Builders of small robots need a four-armed lever that pushes by hand on to a servo's output and takes links of 1 mm wire, with two opposite arms reaching at least 15 mm and the cross pair staying within 10 mm. The output is a 20-tooth spline, 4.8 mm over its crests and 4.4 at its roots, standing 3.5 mm above a fixed tower 11.8 mm across; a 2 × 5 mm screw with a 4.2 mm washer head holds the lever down, and nothing may stand more than 4 mm above the spline's tip. It carries 0.37 kg at 15 mm and sees 0.17 N·m when the servo stalls. One goes with each of 500,000 servos a year, for use in dry rooms where the air's humidity varies.

A stalled servo pushes with 0.17 / 0.015 = 11 N at the 15 mm hole. The arms are 1.5 mm thick and taper from the hub to a 2 mm tip radius. Across the innermost hole, 5 mm out, the arm is 6 mm wide, and the stress is 113 N·mm / 8.9 mm³ = 13 MPa. Moulded nylon carries that easily and gives a little when the arm is knocked.

The hub is 7 mm across and 4 mm high. Its splined socket is 2.5 mm deep, so it stops on the spline's tip with 1 mm left above the tower. The socket is moulded 0.06 mm tight, because nylon swells in damp air and would otherwise work loose. A cone at its mouth helps it on. The screw's head sits 0.7 mm deep, on a floor 0.8 mm thick.

Holes of 1.1 mm pass the wire, every 2 mm from 5 mm out. The last hole is at 15 mm in one long arm and at 17 in the other, and the short arms have two holes each.

CAD program (FreeCAD, mm):

```python
"""Cross horn, drawn upside down: z = 0 is the flat face that lies uppermost on the servo, and the socket opens at z = 4, toward the tower."""

import FreeCAD as App
import Part
from FreeCAD import Vector
from math import acos, cos, degrees, radians, sin, tan

HORN_GRIP = 0.06
SPLINE_D = 4.8
SPLINE_ROOT_D = 4.4
SPLINE_TEETH = 20
HUB_D, HUB_H, ARM_T, ARM_TIP_R, SHORT_ARM_W = 7.0, 4.0, 1.5, 2.0, 3.8
HOLE_D, FIRST_HOLE, HOLE_PITCH, HORN_HOLE_D, HEAD_SEAT_D, HEAD_SEAT_DEPTH = 1.1, 5.0, 2.0, 2.4, 4.7, 0.7
SOCKET_DEPTH = 2.5


def polar(r, angle, z=0):
    return Vector(r * cos(radians(angle)), r * sin(radians(angle)), z)


def prism(curves, height):
    wire = Part.Wire([c.toShape() for c in curves])
    return Part.Face(wire).extrude(Vector(0, 0, height))


def serration(z, crest_d, root_d, count):
    """Round crests and round flutes."""
    step, crest_r, root_r = 360 / count, crest_d / 2, root_d / 2
    outline = []
    for k in range(2 * count):
        a = k * step / 2
        outline.append(Part.Arc(polar((crest_r + root_r) / 2, a - step / 4, z), polar(root_r if k % 2 else crest_r, a, z), polar((crest_r + root_r) / 2, a + step / 4, z)))
    return outline


long_arms = [(0, 6), (180, 7)]
short_arms = [(90, 2), (270, 2)]

last = lambda holes: FIRST_HOLE + (holes - 1) * HOLE_PITCH

# Long arms, tangent to the hub circle and to their round tips
sides = []
for angle, holes in long_arms:
    lean = degrees(acos((HUB_D / 2 - ARM_TIP_R) / last(holes)))
    end = polar(last(holes), angle)
    p1 = end + polar(ARM_TIP_R, angle - lean)
    p2 = end + polar(ARM_TIP_R, angle + lean)
    sides.append([
        Part.LineSegment(polar(HUB_D / 2, angle - lean), p1),
        Part.Arc(p1, end + polar(ARM_TIP_R, angle), p2),
        Part.LineSegment(p2, polar(HUB_D / 2, angle + lean)),
    ])
right, left = sides
upper_arc = Part.Arc(right[-1].EndPoint, polar(HUB_D / 2, 90), left[0].StartPoint)
lower_arc = Part.Arc(left[-1].EndPoint, polar(HUB_D / 2, 270), right[0].StartPoint)
long_plate = prism(right + [upper_arc] + left + [lower_arc], ARM_T)

# Both short arms form one slot through the centre
w, y = SHORT_ARM_W / 2, last(short_arms[0][1])
short_plate = prism([
    Part.LineSegment(Vector(w, -y, 0), Vector(w, y, 0)),
    Part.Arc(Vector(w, y, 0), Vector(0, y + w, 0), Vector(-w, y, 0)),
    Part.LineSegment(Vector(-w, y, 0), Vector(-w, -y, 0)),
    Part.Arc(Vector(-w, -y, 0), Vector(0, -y - w, 0), Vector(w, -y, 0)),
], ARM_T)

hub = Part.makeCone(HUB_D / 2 - 0.05, HUB_D / 2 - 0.1, HUB_H - ARM_T, Vector(0, 0, ARM_T))
hub = hub.makeFillet(0.2, [e for e in hub.Edges if e.BoundBox.ZMin > HUB_H - 0.01])

part = long_plate.fuse(short_plate).removeSplitter()
part = part.fuse(hub).removeSplitter()

# Splined socket
socket = prism(serration(HUB_H - SOCKET_DEPTH, SPLINE_D - HORN_GRIP, SPLINE_ROOT_D - HORN_GRIP, SPLINE_TEETH), SOCKET_DEPTH)
part = part.cut(socket)

# Screw hole, with a countersunk mouth to the socket
part = part.cut(Part.makeCylinder(HORN_HOLE_D / 2, HUB_H))
sink_r = SPLINE_D / 2 + 0.1
sink_h = sink_r / tan(radians(82 / 2))
part = part.cut(Part.makeCone(0, sink_r, sink_h, Vector(0, 0, HUB_H - sink_h)))
part = part.cut(Part.makeCylinder(HEAD_SEAT_D / 2, HEAD_SEAT_DEPTH))

for angle, holes in (*long_arms, *short_arms):
    for k in range(holes):
        part = part.cut(Part.makeCylinder(HOLE_D / 2, ARM_T, polar(last(k + 1), angle)))

result = part.removeSplitter()
Part.show(result)
```
